This is the front of an instrument's control console. It frames the touchscreen and keys and carries them. Datum: middle of its lower edge, on the outer face.

- The face is 315 high and leans back 5°. It then rolls over into a horizontal top that runs back to the cabinet, 59 behind the face.
- The console's seat lies 3 under that outer surface, with a 33 radius at the roll; it is 135 wide at the rear.
- Console screw holes: x = ±52, at 15 and 269 up, bearing 10 behind the face, in wells 8 across at the bottom.
- The seat has a window behind the screen, 116 x 169, and one behind the keys, 104 x 24.
- Touchscreen: 89 x 159, centred 174 up, front 0.5 below the face. Its mounting plate starts 12 behind the face, with holes at ±52 and ±65 from its centre.
- Three keys, 24 x 15, at 36 pitch, 38 up, with wider flanges that are glued from behind.
- The seat has a stub up to 0.7 high at the rear of its top, 35 right of centre.
- No visible screws; flame-retardant; 150 a year.

A rolled shell with hidden fixings is a moulding even at 150 a year, so it goes into a soft tool, in flame-retardant ABS.

The wall is 2.8, which leaves 0.2 over the 3 mm seat. The mould opens square to the face. The 5° lean then gives the horizontal top its draft for free, and the sides get 1°, so the part is 135 wide at the rear and 133 at the face. The outer roll is 36, concentric with the seat's 33.

Eight bosses stand on the back, 6 across with 2.3 pilots for tapping screws driven from behind, so the front stays clean. Four end 10 deep on the console and four 12 deep on the screen's plate.

The windows have 0.3 play round screen and keys. Over the stub the wall is thinned to 2.3 for 16 mm of width, which with the 0.2 gap gives the 0.7 it needs.

The part in FreeCAD (millimetres):

```python
"""Fascia, laid flat: the outer face is z = 0, y runs up along it from the lower edge, and z points out of it."""

import math
import FreeCAD as App
import Part
from FreeCAD import Vector

CHASSIS = 1.9
WALL, DRAFT = 3, 1  # depth of the console's seat under the outer surface; the mould's draft in degrees
GATE_ROOM = 0.7  # over the vestige of a moulding's gate
SLOPE = math.tan(math.radians(DRAFT))
TAPPING_PILOT = 2.3


def about(middle, size):
    return middle - size / 2, middle + size / 2


def row(middle, pitch, count):
    return [middle + (k - (count - 1) / 2) * pitch for k in range(count)]


def grid(us, vs):
    return [(u, v) for u in us for v in vs]


def tapered(x, y, span):
    """Extrudes a rectangle upward with the mould's draft."""
    wires = []
    for z in span:
        inset = (z - span[0]) * SLOPE
        x0, x1 = x[0] + inset, x[1] - inset
        y0, y1 = y[0] + inset, y[1] - inset
        wires.append(Part.makePolygon([Vector(x0, y0, z), Vector(x1, y0, z), Vector(x1, y1, z), Vector(x0, y1, z), Vector(x0, y0, z)]))
    return Part.makeLoft(wires, True, True)


GC_WIDTH = 580
GC_HEIGHT = 490
BAY_X = 443
CONSOLE_Y = 66
BAY_WALL = BAY_X + CHASSIS
CONSOLE_X = (BAY_WALL, GC_WIDTH)
FASCIA_LOW = (-21, 176)
FASCIA_LEAN = 5
FASCIA_WALL = 2.8
FASCIA_ROLL = 36
CONSOLE_GATE = 35  # from the middle of its top rim, under the fascia
SCREEN, SCREEN_V, KEYS, KEY = (89, 159), 174, grid(row(0, 36, 3), [38]), (24, 15)
FASCIA_SPOTS, SCREEN_SPOTS = grid(about(0, 104), (15, 269)), grid(about(0, 104), about(SCREEN_V, 130))


def face_y(z):
    return FASCIA_LOW[0] + (z - FASCIA_LOW[1]) * math.tan(math.radians(FASCIA_LEAN))


FASCIA_HIGH = (GC_HEIGHT - FASCIA_LOW[1]) / math.cos(math.radians(FASCIA_LEAN))
FASCIA_DEEP = (CONSOLE_Y - face_y(GC_HEIGHT)) * math.cos(math.radians(FASCIA_LEAN))
FASCIA_END = FASCIA_HIGH + FASCIA_DEEP * math.tan(math.radians(FASCIA_LEAN))


def fascia_prism(depth):
    """The face and its roll over the top, which the face's lean gives its draft."""
    lean = math.radians(FASCIA_LEAN)
    half = math.radians(45 + FASCIA_LEAN / 2)
    crest = FASCIA_HIGH - depth / math.tan(half)
    radius = FASCIA_ROLL - depth
    x = -GC_WIDTH / 2
    centre = Vector(x, crest - radius / math.tan(half), -depth - radius)

    low_front = Vector(x, -2, -depth)
    low_back = Vector(x, -2, -FASCIA_DEEP)
    high_back = Vector(x, crest + (FASCIA_DEEP - depth) * math.tan(lean), -FASCIA_DEEP)
    roll_back = centre + Vector(0, radius * math.cos(lean), radius * math.sin(lean))
    roll_middle = centre + Vector(0, radius * math.cos(half), radius * math.sin(half))
    roll_front = centre + Vector(0, 0, radius)

    wire = Part.Wire([
        Part.makeLine(low_front, low_back),
        Part.makeLine(low_back, high_back),
        Part.makeLine(high_back, roll_back),
        Part.Arc(roll_back, roll_middle, roll_front).toShape(),
        Part.makeLine(roll_front, low_front),
    ])
    return Part.Face(wire).extrude(Vector(GC_WIDTH, 0, 0))


def fascia_skin():
    across = about(0, CONSOLE_X[1] - CONSOLE_X[0])
    block = tapered(across, (-FASCIA_DEEP * SLOPE, FASCIA_END + 5), (-FASCIA_DEEP, 1))
    return block.common(fascia_prism(0))


def boss(u, v, end):
    height = -FASCIA_WALL - end
    base = Vector(u, v, end)
    return Part.makeCone(3, 3.2, height, base).cut(Part.makeCylinder(TAPPING_PILOT / 2, height, base))


def window(u, v, size, radius):
    """A cutter with rounded corners, right through the face."""
    box = Part.makeBox(size[0], size[1], FASCIA_WALL + 2, Vector(u - size[0] / 2, v - size[1] / 2, -FASCIA_WALL - 1))
    return box.makeFillet(radius, [e for e in box.Edges if e.BoundBox.ZLength > 1])


# over the console's gate
relief = tapered(about(CONSOLE_GATE, 16), (FASCIA_HIGH - WALL, FASCIA_END), (-FASCIA_DEEP, 5 - FASCIA_DEEP))
relief = relief.common(fascia_prism(WALL - GATE_ROOM))

fascia = fascia_skin().cut(fascia_prism(FASCIA_WALL)).cut(relief)

bosses = [boss(u, v, end) for spots, end in ((FASCIA_SPOTS, -10), (SCREEN_SPOTS, -12)) for u, v in spots]
fascia = fascia.multiFuse(bosses).removeSplitter()

fascia = fascia.cut(window(0, SCREEN_V, (SCREEN[0] + 0.6, SCREEN[1] + 0.6), 0.5))
for u, v in KEYS:
    fascia = fascia.cut(window(u, v, (KEY[0] + 0.6, KEY[1] + 0.6), 2.3))

result = fascia.removeSplitter()
Part.show(result)
```
